Eight a year of a small corner bracket for a humanoid's shins, upper arms, shoulders and hands.

It joins two faces at right angles. On the first, a flat limb bracket or the waist, it takes four M3 screws on a 14 mm circle, one of them straight toward the second face; the centre of that circle is the datum. The second face belongs to a servo's holder. It stands upright 14.5 mm from the datum, has the same four-screw pattern, with one screw straight below its centre, and the corner bracket lies against its outer side. The holder hangs over the datum, and its end reaches 18.9 mm below the centre of its own pattern. Screw heads 2.4 mm high lie on top of the bracket's lower leg, under the holder. In the hands the upright leg is screwed to a flat link instead, and the lower leg stays free: it is the hand.

Keep the joint low, because its height adds to the limb: no more than 30 mm from the first face to the upper pattern's centre. The worst load comes at the shoulder, where a blocked, outstretched arm bends the bracket across the upright face with about 1.3 N m.

Two square faces and a few pieces a year call for a laser-cut strip with one fold, in 5052-H32 aluminium.

The load sets the thickness. At the upright's lowest screw hole 25 - 3.2 = 21.8 mm of metal is left; further up, the holder shares the load. At 2 mm thick, 1300 / (21.8 x 2² / 6) = 89 MPa, below the yield of about 160 MPa. At 1.5 mm it would be 159 MPa, with nothing in reserve.

The short leg's pattern is 16.5 mm from the outer corner: 14.5 mm plus the sheet. That puts the holder's middle over the screws below.

The long leg's pattern is 25 mm up. The holder's end, the heads and the sheet take 18.9 + 2.4 + 2 = 23.3 mm, so 1.7 mm stays free.

Both legs are 25 mm wide with round ends and an 8 mm centre bore.

The part in build123d (millimetres):

```python
"""Angle. Outer corner on the y axis; the foot runs along +x, the long leg along +z."""

import math
from build123d import *

T, BEND_R = 2, 2  # sheet and inside bend radius
BEND = T + BEND_R  # outer face to the start of a bend
WIDTH = 25
BORE, BOLT_CIRCLE, BOLT_HOLE = 8, 14, 3.2
SIDE = 14.5  # lower pattern's centre to the outer side of the servo's holder
L_LONG, L_SHORT = 25, SIDE + T  # outer faces of the angle to its two patterns


def bolts(x=0, y=0, turn=0):
    """The four screw places round a pattern's centre."""
    return [(x + BOLT_CIRCLE / 2 * math.cos(math.radians(turn + a)), y + BOLT_CIRCLE / 2 * math.sin(math.radians(turn + a))) for a in range(0, 360, 90)]


def pattern(x=0, y=0, turn=0, bore=BORE):
    """A leg's centre bore and its four screw holes, as (x, y, diameter)."""
    return [(x, y, bore)] + [(u, v, BOLT_HOLE) for u, v in bolts(x, y, turn)]


def circles(holes):
    with BuildSketch() as sketch:
        for x, y, d in holes:
            with Locations((x, y)):
                Circle(d / 2)
    return sketch.sketch


def round_leg(reach):
    """A strip with a round end about the origin, running to x = reach."""
    with BuildSketch() as leg:
        Circle(WIDTH / 2)
        Rectangle(reach, WIDTH, align=(Align.MIN, Align.CENTER))
    return leg.sketch


foot, upright = Plane((L_SHORT, 0, 0), x_dir=(-1, 0, 0), z_dir=(0, 0, 1)), Plane((0, 0, L_LONG), x_dir=(0, 0, -1), z_dir=(1, 0, 0))
with BuildPart() as angle:
    with BuildSketch(Plane.XZ):
        RectangleRounded(3 * BEND, 3 * BEND, BEND, align=Align.MIN)
        with Locations((T, T)):
            RectangleRounded(3 * BEND, 3 * BEND, BEND_R, align=Align.MIN, mode=Mode.SUBTRACT)
        Rectangle(BEND, BEND, align=Align.MIN, mode=Mode.INTERSECT)
    extrude(amount=WIDTH / 2, both=True)
    for plane, reach in ((foot, L_SHORT), (upright, L_LONG)):
        with BuildSketch(plane):
            add(round_leg(reach - BEND))
            add(circles(pattern()), mode=Mode.SUBTRACT)
        extrude(amount=T)

result = angle.part
```
